In a battery cell, a hydrometer comes down between two rows of plate lugs and must not reach the separators. This piece covers half of that gap, from one wall to the middle; a second one covers the rest. It also holds the sheets down and packs the top of the stack. Heights are from the separators' top edge. The lug rows leave 30 mm between them. Above, lead straps leave only 23 mm, with their underside at 16 mm. The positive strap rises by up to 10 mm as its plates grow with age; the negative one stays. The stack's outer face is 61.3 mm from the middle. Beyond it leans an end sheet 2 mm thick, 4 mm away at the top edge and closing by 0.5 degrees downward. The outer plate's solid top bar lies from -19 to -29 mm. The piece goes in from the side, after the straps are in place, and sits in sulfuric acid. The works needs 40,000 a year.

The guard is a PP channel, open upward, injection moulded and parted at its underside. It is 28.5 mm wide, which clears the lugs, and 15.5 mm high. Its side walls end 0.5 mm under the straps and reach more than 2 mm beneath their edges, so the straps hold it down, and with it the sheets below its floor. Once the positive strap has risen, the negative one alone holds it. The guard can then tip by about 7 degrees before it jams between the lug rows, but its edge under the negative strap still keeps the sheets down.

The floor reaches to 1.1 mm from the middle. Two guards leave a slit of about 2 mm, too narrow for a hydrometer.

At the outer end a leg 20 mm wide hangs down 28 mm between stack and end sheet. That brings it 9 mm down the plate's top bar, so it bears on solid lead and not on paste. The leg is 4 mm thick at the top and thins by its moulding draft to 3.5 mm, and its outer face follows the lean of the end sheet. A lip of 0.8 mm beyond the leg keeps the end sheet down.

The part in FreeCAD (millimetres):

```python
"""Guard. Half a channel between the rows of lugs: it holds the sheets down, and keeps the hydrometer off them. Origin on the stack's top edge.
Its leg reaches down behind the end sheet to the outer plate's top bar, and packs the stack against the wall."""

import math

import FreeCAD as App
import Part
from FreeCAD import Vector

DRAFT = 0.5  # degrees, on every upright face
GUARD_L, GUARD_W, GUARD_H, GUARD_T, GUARD_LIP = 65, 28.5, 15.5, 2.5, 0.8  # length and section
LEG_W, LEG_H, LEG_T = 20, 28, 4  # as thick as the wall leans away from the stack


def pad(length, width, y, z, height, angle=DRAFT):
    """A rectangle at z, narrowing upward or downward."""
    inset = abs(height) * math.tan(math.radians(angle))
    x1, y1 = length / 2, width / 2
    x2, y2 = x1 - inset, y1 - inset
    # a wedge narrows along its own y, which is then turned up or down
    block = Part.makeWedge(-x1, 0, -y1, -y2, -x2, x1, abs(height), y1, y2, x2)
    block.rotate(Vector(0, 0, 0), Vector(1, 0, 0), 90 if height > 0 else -90)
    return block.translated(Vector(0, y, z))


guard_y = GUARD_L / 2 - LEG_T - GUARD_LIP
guard = pad(GUARD_W, GUARD_L, guard_y, 0, GUARD_H)
guard = guard.cut(pad(GUARD_W - 2 * GUARD_T, 2 * GUARD_L, guard_y, GUARD_H, GUARD_T - GUARD_H))
guard = guard.fuse(pad(LEG_W, LEG_T, -LEG_T / 2, 0, -LEG_H)).removeSplitter()

result = guard
Part.show(result)
```
